This open container holds 4.1 kg of loose plastic chain, about 13 litres, below a snap-on lid whose underside hangs up to 12 mm into the mouth; 30,000 are needed a year, for outdoor use down to -20 °C. Measured from the centre axis and the rim, the lid's inner lip stands at 116.2 mm and reaches 6 mm down, its ledges reach in to 120.1 mm at 6.6 mm down on a 35 degree slope, its skirt ends 21 mm down, and its corners are centred 78 mm from both middle planes. A carrying handle turns on two opposite 7 mm studs, 52 mm below the rim, each pulling up with 100 N; each has 3.3 mm free, from 123.0 to 126.3 mm off the axis, between a 10 mm button and the strap, and empties must nest at 80 mm or less without wedging, in a space 380 mm high.

The volume, the cold and the snap fit point to injection-moulded HDPE, gated in the middle of the floor. A body 330 mm high and 211 mm across the base holds 15.3 litres brimful. The flow to a top corner is about 463 mm, so a 1.9 mm wall keeps it under 250 thicknesses.

A flange 72 mm below the rim sets the nesting pitch. With 2.2 degrees of taper the walls are still 0.9 mm apart when it lands.

The rim bead is 242 mm across and 6 mm deep. It is ramped above for the ledges to ride over and sloped at 35 degrees below to seat them, and the mouth is chamfered for the lip.

For the handle, a box-shaped ear stands on the flange at two opposite sides, open toward the base so that it can be cored. Its outer wall, about 2 mm thick, has a keyhole: 10.4 mm for the button, a 6.6 mm throat that the stud snaps through, and a 7.4 mm socket above, so that the load pulls away from the throat.

The part in CadQuery (millimetres):

```python
"""Pail, upright on z = 0, so that the rim is at z = 330; half widths are from its axis."""

from math import radians, tan
import cadquery as cq

PAIL_H, BASE_HALF, PAIL_R, TAPER = 330, 105.5, 38, 2.2
PAIL_WALL, FOOT_H = 1.9, 5  # the foot ring keeps the loaded floor off the ground
GATE_D, GATE_PAD = 4, 1.2  # the sprues of pail and lid are drilled off, which leaves a dimple
CORNER = 78  # flange, mouth, bead and lid have their corner centres here
FLANGE_Z, FLANGE_HALF, FLANGE_T, FLANGE_R = 258, 125.5, 2.1, 1
BEAD_HALF, BEAD_H, BEAD_RAMP, MOUTH_LEAD = 121, 6, 2, 0.8
EAR_H, EAR_W, EAR_SPLAY, EAR_DRAFT, PIVOT_Z = 32, 28, 28, 2, 278
SOCKET_D, THROAT_W, ENTRY_D, ENTRY_AT = 7.4, 6.6, 10.4, 7.5  # keyhole: the bail's button goes in below and clicks up through the throat
CATCH = 0.9
CATCH_ANGLE = 35


def wall_half(z):
    return BASE_HALF + z * tan(radians(TAPER))


def tiers(*rows):
    """A solid through rounded squares: half width, corner radius, height."""
    sections = [
        cq.Sketch().rect(2 * half, 2 * half).vertices().fillet(r).moved(cq.Location((0, 0, z)))
        for half, r, z in rows
    ]
    return cq.Workplane("XY").placeSketch(*sections).loft(ruled=True)


def collar(*rows):
    return tiers(*[(half, half - CORNER, z) for half, z in rows])


def pail_body(inset, low, high):
    growth = (wall_half(PAIL_H) - CORNER - PAIL_R) / PAIL_H  # of the corner radius, up to the mouth
    return tiers(*[(wall_half(z) - inset, PAIL_R + growth * z - inset, z) for z in (low, high)])


def ear_box(inset):
    """The ear on +x, or with an inset the pocket in it, which opens toward the base."""
    sections = []
    for rise in (0, EAR_H - inset):
        lean = rise * tan(radians(EAR_DRAFT))
        front, back = FLANGE_HALF - inset - (lean / 3 if inset else 0), BASE_HALF
        side = EAR_W / 2 - inset - lean
        root = side + (FLANGE_HALF - back) * tan(radians(EAR_SPLAY))
        outline = [(back, -root), (front, -side), (front, side), (back, root), (back, -root)]
        sections.append(cq.Sketch().polygon(outline).moved(cq.Location((0, 0, FLANGE_Z + rise))))
    box = cq.Workplane("XY").placeSketch(*sections).loft(ruled=True)
    if not inset:
        top = cq.Plane(origin=(FLANGE_HALF, 0, FLANGE_Z + EAR_H - 0.4), xDir=(1, 0, -0.02), normal=(0.02, 0, 1))
        box = box.cut(cq.Workplane(top).rect(100, 100).extrude(10))
        box = (
            box.edges()
            .filter(lambda e: e.Center().x > BASE_HALF + 1 and e.Center().z > FLANGE_Z + 1)
            .fillet(1)
        )
    return box


root, mouth = BEAD_HALF - 5, wall_half(PAIL_H) - PAIL_WALL
body = pail_body(0, 0, PAIL_H)
pail = body.union(
    collar((FLANGE_HALF, FLANGE_Z), (FLANGE_HALF, FLANGE_Z + FLANGE_T), (root - 3, FLANGE_Z + FLANGE_T + 0.3))
)
pail = (
    pail.edges()
    .filter(lambda e: FLANGE_Z + 1.5 <= e.Center().z <= FLANGE_Z + 3)
    .fillet(FLANGE_R)
)

ear = ear_box(0)
pocket = ear_box(PAIL_WALL).cut(body)
keyhole = (
    cq.Workplane("YZ", origin=(FLANGE_HALF, 0, PIVOT_Z))
    .circle(SOCKET_D / 2)
    .extrude(2 * PAIL_WALL, both=True)
    .moveTo(0, -ENTRY_AT / 2)
    .rect(THROAT_W, ENTRY_AT)
    .extrude(2 * PAIL_WALL, both=True)
    .moveTo(0, -ENTRY_AT)
    .circle(ENTRY_D / 2)
    .extrude(2 * PAIL_WALL, both=True)
)
for angle in (0, 180):
    pail = (
        pail.union(ear.rotate((0, 0, 0), (0, 0, 1), angle))
        .cut(pocket.rotate((0, 0, 0), (0, 0, 1), angle))
        .cut(keyhole.rotate((0, 0, 0), (0, 0, 1), angle))
    )

bead = PAIL_H - BEAD_H  # ramped above, and chamfered below to seat on the lid's ledges
seat = bead - CATCH * tan(radians(CATCH_ANGLE))
pail = pail.union(
    collar(
        (root, seat - 0.3),
        (BEAD_HALF - CATCH, seat),
        (BEAD_HALF, bead),
        (BEAD_HALF, bead + 1.2),
        (BEAD_HALF - BEAD_RAMP, PAIL_H),
    )
)
pail = pail.cut(pail_body(PAIL_WALL, FOOT_H + PAIL_WALL, PAIL_H))
pail = pail.cut(collar((mouth - MOUTH_LEAD, PAIL_H - 3), (mouth + MOUTH_LEAD, PAIL_H)))
pail = pail.edges().filter(lambda e: FOOT_H + 1 <= e.Center().z <= FOOT_H + 3).fillet(2)

foot, r = BASE_HALF - PAIL_WALL, PAIL_R - PAIL_WALL
pail = pail.cut(tiers((foot + 0.2, r, 0), (foot, r, FOOT_H)))
# the floor is thicker over its gate
pail = pail.union(
    cq.Workplane(obj=cq.Solid.makeCone(3 * GATE_D, GATE_D / 2, GATE_PAD, cq.Vector(0, 0, FOOT_H + PAIL_WALL)))
)
pail = pail.cut(cq.Workplane(obj=cq.Solid.makeCone(GATE_D / 2, 0, 0.3 * GATE_D, cq.Vector(0, 0, FOOT_H))))

result = pail
```
